The grey upper skin of a robotic mower is also its carrying grip, and must take 110 N pulled rearward at x = -280, z = 179, when somebody snatches the mower up and it hangs nose down. Measured from the ground under the drive axle's middle, x forward, it stands on a shell roof at z = 164 that falls from x = 98 toward the nose, and is held by 3.5 mm thread-forming screws from below through towers at (-150, ±101, 175), (-20, ±104, 184), (70, ±88, 168) and (88, ±22, 169). Between the console's two horns it reaches back to the stop paddle, which is 67 mm wide and has its front at x = 35.2. It surrounds a console that is 180 mm wide and ends in a round tail at x = -254, flush with its top, and lies between wheel fenders at y = ±118; it stays in sun and rain, and we need 30,000 a year.

A coloured skin in full sun asks for ASA, which keeps its grey and stays tough. The wall is 2.6 mm.

The grip is a loop that runs back round the console to x = -308. About 26 mm stays open behind the console for fingers, and the loop's foot rises from z = 164 to 173 toward the tail to give them room underneath. The loop is a channel open downward, so the core draws straight and no slide is needed. At the tail it is about 27 mm wide. Over a span of 200 mm, 110 N gives 110 × 200 / 4 = 5,500 N mm, which on a section modulus of roughly 800 mm³ is 7 MPa, far below ASA's strength.

Eight bosses take the screws from below. Their holes end 3 mm under the surface, the front two about 2.4 mm under the badge's recess, so the outside shows no fastening. A recess 0.6 mm deep near the nose takes a badge.

The part in FreeCAD (millimetres):

```python
"""Top cover."""

import math
import FreeCAD as App
import Part
from FreeCAD import Vector

DRAFT = 1
RIB_DRAFT = 0.6
WALL = 3  # here it only sets COVE; the cover's own wall is SKIN_WALL
SKIN_WALL = 2.6
THIN_WALL = 2.4  # here it only sets THIN_COVE
COVE, THIN_COVE, ROOT = WALL / 2, THIN_WALL / 2, 0.6  # radii: inside corners of walls, and roots of ribs and bosses
SEAM = 0.4
PILOT = {2.9: 2.3, 3.5: 2.8, 4.2: 3.3}  # for thread-forming screws
BOSS = {2.9: 6.5, 3.5: 7.5, 4.2: 9}
ROOF_Z = 164  # the shell's flat top, under the console and the top cover
RIDGE = ((-90, 118, 0), (52, 118, 230), (108, 98, 70), (148, 60, 10), (156, 0, 380))  # x, y, radius: the top cover's edge
COVER_SCREWS = ((-150, 101, 175), (-20, 104, 184), (70, 88, 168), (88, 22, 169))  # x, y, top of the shell's tower
CROWN = ((-345, 175), (-305, 183), (-280, 187), (-240, 193), (-180, 196), (-100, 198), (-30, 198), (37, 195), (81, 187), (110, 176), (130, 164), (145, 152), (156, 140), (200, 85))  # x, z
CAMBER = ((0, 0), (50, 0.7), (88, 2.5), (116, 9), (150, 21))  # y, fall
NOSE_SWEEP = 0.0015
HUMP_ROWS = ((-125, 95, 0.62), (-45, 95, 0.64), (15, 93, 0.62), (56, 86, 0.56), (93, 78, 0.42), (123, 68, 0.25), (150, 58, 0.2))  # x, y of the valley, rise a mm outward
HUMP_BACK = ((-84, 118, 188), (-0.74, -0.25, 0.62))  # a point of its rear facet, and the way that looks
LOOP_OUTSIDE, LOOP_INSIDE = (-308, 110, 88), (-280, 90, 80)  # x, y, radius
LOOP_END, LOOP_FOOT = -76, ((-130, ROOF_Z), (-320, 173))  # x, z: its foot rises from the roof, and leaves room for fingers
LOOP_FACET_Z, LOOP_FACET_TILT = 178.5, 3.2  # the bevel on its outer edge begins at this height at the tail, and climbs until it runs out
CONSOLE_SIDE = ((-35, 90, 400), (68, 73, 8), (78, 48, 4))
CONSOLE_BEVEL_Z = 183
BADGE = (76, 97, -38, 38, 4)
PADDLE = ((-25, 180.8, 0), (-23.5, 213, 7), (12, 209, 12), (34.5, 195.5, 5), (35.2, 180.8, 0))  # x, z, radius
PADDLE_Y = 33.5
PADDLE_PLAY = 1


def slope(degrees):
    return math.tan(math.radians(degrees))


def along(table, x):
    """The value at x on a smooth curve through the table's pairs, which never overshoots them."""
    rates = [(b[1] - a[1]) / (b[0] - a[0]) for a, b in zip(table, table[1:])]
    tangents = [rates[0], *(2 * p * q / (p + q) if p * q > 0 else 0 for p, q in zip(rates, rates[1:])), rates[-1]]
    k = max(0, min(len(rates) - 1, sum(row[0] <= x for row in table) - 1))
    (x0, a), (x1, b) = table[k], table[k + 1]
    t, h = (x - x0) / (x1 - x0), x1 - x0
    return (1 + 2 * t) * (1 - t) ** 2 * a + t * (1 - t) ** 2 * h * tangents[k] + t * t * (3 - 2 * t) * b + t * t * (t - 1) * h * tangents[k + 1]


def both(half):
    """A list of (x, y, ...) followed by its mirror image in y, so that it runs all round."""
    return [*half, *((p[0], -p[1], *p[2:]) for p in reversed(half) if p[1])]


def sides(*spots):
    return [(p[0], s * p[1], *p[2:]) for p in spots for s in (-1, 1)]


def oblong(x0, x1, y0, y1, r=0):
    return [(x0, y0, r), (x1, y0, r), (x1, y1, r), (x0, y1, r)]


def outline(corners, z=0, inset=0):
    """The closed wire through corners (x, y, radius), moved inward by inset."""
    points = [Vector(c[0], c[1], z) for c in corners]
    way = math.copysign(1, sum(a.cross(b).z for a, b in zip(points, points[1:] + points[:1])))
    turns = []
    for k, (p, corner) in enumerate(zip(points, corners)):
        a, b = (p - points[k - 1]).normalize(), (points[(k + 1) % len(points)] - p).normalize()
        p = p + Vector(-a.y - b.y, a.x + b.x, 0) * (way * inset / (1 + a.dot(b)))
        r = corner[2] if len(corner) > 2 else 0
        r = r and max(r - inset * math.copysign(1, way * a.cross(b).z), 0.3)
        half = math.acos(a.dot(b)) / 2
        turns.append((p - a * (r * math.tan(half)), p + (b - a).normalize() * (r / math.cos(half) - r), p + b * (r * math.tan(half)), r))
    edges = []
    for turn, following in zip(turns, turns[1:] + turns[:1]):
        if turn[3]:
            edges.append(Part.Arc(*turn[:3]).toShape())
        edges.append(Part.LineSegment(turn[2], following[0]).toShape())
    return Part.Wire(edges)


def slab(corners, z0, z1, inset=0, draft=DRAFT):
    """A drafted extrusion that narrows from z0 to z1."""
    return Part.makeLoft([outline(corners, z0, inset), outline(corners, z1, inset + abs(z1 - z0) * slope(draft))], True, True)


def post(x, y, z0, z1, d, draft=DRAFT):
    """A round boss or core pin, d across at z0, that narrows toward z1."""
    high = abs(z1 - z0)
    return Part.makeCone(d / 2, d / 2 - high * slope(draft), high, Vector(x, y, z0), Vector(0, 0, math.copysign(1, z1 - z0)))


def pilot(x, y, z0, z1, screw):
    """The drafted hole for a thread-forming screw that enters at z0."""
    return post(x, y, z0, z1, PILOT[screw] + 0.15, RIB_DRAFT)


def profile(corners, y0, y1):
    """A side view (x, z), extruded from y0 to y1."""
    wire = Part.makePolygon([Vector(x, y0, z) for x, z in corners], True)
    return Part.Face(wire).extrude(Vector(0, y1 - y0, 0))


def beyond(point, way, shift=0):
    """All that lies past the plane through point, moved by shift along the way that it looks."""
    way = Vector(*way).normalize()
    return Part.makeCylinder(700, 700, Vector(*point) + way * shift, way)


def pair(shape):
    return [shape, shape.mirror(Vector(0, 0, 0), Vector(0, 1, 0))]


def one(shape):
    return shape.Solids[0] if len(shape.Solids) == 1 else shape


def middle(edge):
    return edge.valueAt(edge.getParameterByLength(edge.Length / 2))


def sharp_edges(body, inside=True):
    """The edges in which two faces meet in a sharp inside corner, or else in an outside one."""
    met, sharp = {}, []
    for face in body.Faces:
        for edge in face.Edges:
            if edge.Length < 1e-3:
                continue
            normal = face.normalAt(*face.Surface.parameter(middle(edge)))
            tangent = edge.tangentAt(edge.getParameterByLength(edge.Length / 2))
            if edge.Orientation == "Reversed":
                tangent = tangent * -1
            turn = normal.cross(met.setdefault(edge.hashCode(), normal)).dot(tangent)
            if turn * (-1 if inside else 1) > 0.3:
                sharp.append(edge)
    return sharp


def boss_roots(body, spots):
    return [edge for edge in sharp_edges(body) if any(math.hypot(middle(edge).x - x, middle(edge).y - y) < BOSS[3.5] / 2 + 1 for x, y, _ in spots)]


def deck_z(x, y):
    """Height of the crowned surface that console and top cover share."""
    return along(CROWN, x + NOSE_SWEEP * y * y * (x > -60) * min(1, (x + 60) / 120)) - along([(-b, f) for b, f in CAMBER[:0:-1]] + list(CAMBER), y)


def hump_z(x, y):
    valley, rise = (along([(row[0], row[k]) for row in HUMP_ROWS], x) for k in (1, 2))
    return deck_z(x, valley) + rise * (y - valley)


def sunk(height, x, y, wall):
    """The height of the surface that lies wall under this one."""
    return height(x, y) - wall * math.hypot(1, height(x + 0.5, y) - height(x - 0.5, y), height(x, y + 0.5) - height(x, y - 0.5))


def deck(wall=0):
    """All that lies under the crowned surface."""
    wires = []
    for x in range(-330, 171, 20):
        points = [Vector(x, y, sunk(deck_z, x, y, wall)) for y in range(-144, 145, 24)]
        top = Part.BSplineCurve()
        top.interpolate(Points=points, Parameters=[float(k) for k in range(13)])
        rest = Part.makePolygon([points[-1], Vector(x, 144, 50), Vector(x, -144, 50), points[0]])
        wires.append(Part.Wire([top.toShape(), *rest.Edges]))
    return Part.makeLoft(wires, True, False, False, 8)


def humped_deck(wall=0):
    """The crowned surface with the slopes that rise to the two fenders."""
    wires = []
    for x in range(-124, 157, 20):
        y0, y1 = along([row[:2] for row in HUMP_ROWS], x) - 14, 136
        wires.append(Part.makePolygon([Vector(x, y0, sunk(hump_z, x, y0, wall)), Vector(x, y1, sunk(hump_z, x, y1, wall)), Vector(x, y1, 70), Vector(x, y0, 70)], True))
    hump = one(Part.makeLoft(wires, True, False, False, 8).cut(beyond(*HUMP_BACK, -wall)))
    return one(deck(wall).fuse(pair(hump)))


def cover_plan(inset):
    plan, tail = both([LOOP_OUTSIDE, (RIDGE[0][0] + 10, RIDGE[0][1], 200), *RIDGE[1:]]), LOOP_OUTSIDE[0]
    climb = App.Placement(Vector(tail, 0, LOOP_FACET_Z - 0.4 * inset), App.Rotation(Vector(0, 1, 0), -LOOP_FACET_TILT)) * App.Placement(Vector(-tail, 0, 0), App.Rotation())
    block = Part.makeBox(RIDGE[0][0] - 5 - (tail - 10), 260, 14, Vector(tail - 10, -130, -2))
    facet = one(block.cut(slab(plan, -3, 13, inset - 2.5, 45))).transformed(climb.toMatrix())
    return one(slab(plan, 130, 235, inset, 0.55).cut(facet))


def cover_opening(grow):
    return slab(both([LOOP_INSIDE, *CONSOLE_SIDE, (PADDLE[-1][0] + 1.2, PADDLE_Y + PADDLE_PLAY, 2)]), 160, 235, -SEAM - grow, -0.55)


def cover_room(wall):
    """Under the top cover: a channel along the loop, and open from the fenders on."""
    ahead = profile([(LOOP_END - 3, 100), (170, 100), (170, 240), (LOOP_END + 9, 240)], -140, 140)
    channel = one(cover_plan(wall).cut(cover_opening(wall)))
    return one(channel.fuse(ahead)).common(humped_deck(wall))


def under_loop():
    return profile([(LOOP_FOOT[1][0], 100), (LOOP_END + 20, 100), (LOOP_END + 20, ROOF_Z), *LOOP_FOOT], -130, 130)


room = one(cover_room(SKIN_WALL))
room = one(room.makeFillet(THIN_COVE, [e for e in sharp_edges(room, False) if ROOF_Z <= middle(e).z <= 200 and LOOP_OUTSIDE[0] <= middle(e).x <= LOOP_END - 10]))

cover = one(cover_plan(0).cut(under_loop()))
cover = one(cover.common(humped_deck()))
cover = one(cover.cut(cover_opening(0)))
cover = one(cover.makeFillet(COVE, [e for e in sharp_edges(cover) if CONSOLE_BEVEL_Z <= middle(e).z <= 200]))  # the valleys beside the fenders
cover = one(cover.cut(one(room.cut([post(x, y, z + 30, z, BOSS[3.5] + 0.6) for x, y, z in sides(*COVER_SCREWS)]))))
cover = one(cover.makeFillet(ROOT, boss_roots(cover, sides(*COVER_SCREWS))))
cover = one(cover.cut([pilot(x, y, z - 1, max(deck_z(x, y), hump_z(x, abs(y)) * (x > LOOP_END)) - 3, 3.5) for x, y, z in sides(*COVER_SCREWS)]))
cover = one(cover.cut(one(slab(oblong(*BADGE), 170, 200, 0, 0).cut(deck(0.6)))))

result = cover
Part.show(result)
```
